Design the washable cloth that scrubs hard floors under a cleaning robot. Two of them spin side by side in opposite directions at 180 rpm, on axes 132 mm apart, and they mustn't touch.

Each hangs under a flat round holder, 124 mm in diameter. In the holder's face, flush with it, is a ring of hook tape, 120 mm outside and 88 inside. A central collar, 33.8 mm in diameter, stands 3 mm down from the face and must not reach the floor. The face runs 5 mm above the floor. Water drips through the holder at 33 to 41 mm from the axis and has to spread outward from there.

The pad is pressed down with 3.7 N and needs to turn with less than 0.16 N m. The owner peels it off by hand, and it is rinsed in a dock after each run. The robots take 600,000 a year, before spares.

The hook tape needs a looped back and the floor needs a soft, absorbent face, so the pad is laminated microfibre, 5 mm thick. That fills the space under the holder and keeps the 3 mm collar 2 mm off the floor.

The outside is 130 mm. With axes 132 mm apart this leaves 2 mm between the pads, the narrowest strip I dare leave unscrubbed. It also puts 3 mm of soft cloth beyond the holder's edge, which meets skirting boards first.

The hole is 34 mm. It slips over the collar with 0.1 mm all round, so the owner centres the pad without looking, and a centred pad doesn't strike its neighbour. Water lands on cloth, well outside the hole.

With wet friction of 0.8 at a mean radius of 46 mm, turning takes 3.7 × 0.8 × 0.046 = 0.136 N m. Both edges are plain circles, so a steel-rule die cuts the pad in one stroke.

The part in build123d (millimetres):

```python
"""Mop pad."""

from build123d import *

PAD_D = 130
PAD_T = 5
PAD_HOLE = 34


def disc(d, *centres):
    with BuildSketch() as sketch:
        with Locations(*(centres or [(0, 0)])):
            Circle(d / 2)
    return sketch.sketch


def prisms(sketch, z0, z1, draft=0, on=Plane.XY):
    """Solids from z0 to z1 along the plane's normal; with draft they narrow toward z1."""
    solids = []
    for face in (f for s in (sketch if isinstance(sketch, list) else [sketch]) for f in s.faces()):
        solid = Solid.extrude(face.translate((0, 0, z0)), (0, 0, z1 - z0))
        if draft:
            sides = [f for f in solid.faces() if abs(f.normal_at().Z) < 0.01]
            solid = solid.draft(sides, Plane((0, 0, z0), z_dir=(0, 0, z1 - z0)), draft)
        solids.append(solid.moved(on.location))
    return solids


def pad(sketch, z0, z1, draft=0, on=Plane.XY):
    add(prisms(sketch, z0, z1, draft, on))


with BuildPart() as cloth:
    pad(disc(PAD_D) - disc(PAD_HOLE), 0, PAD_T)

result = cloth.part
```
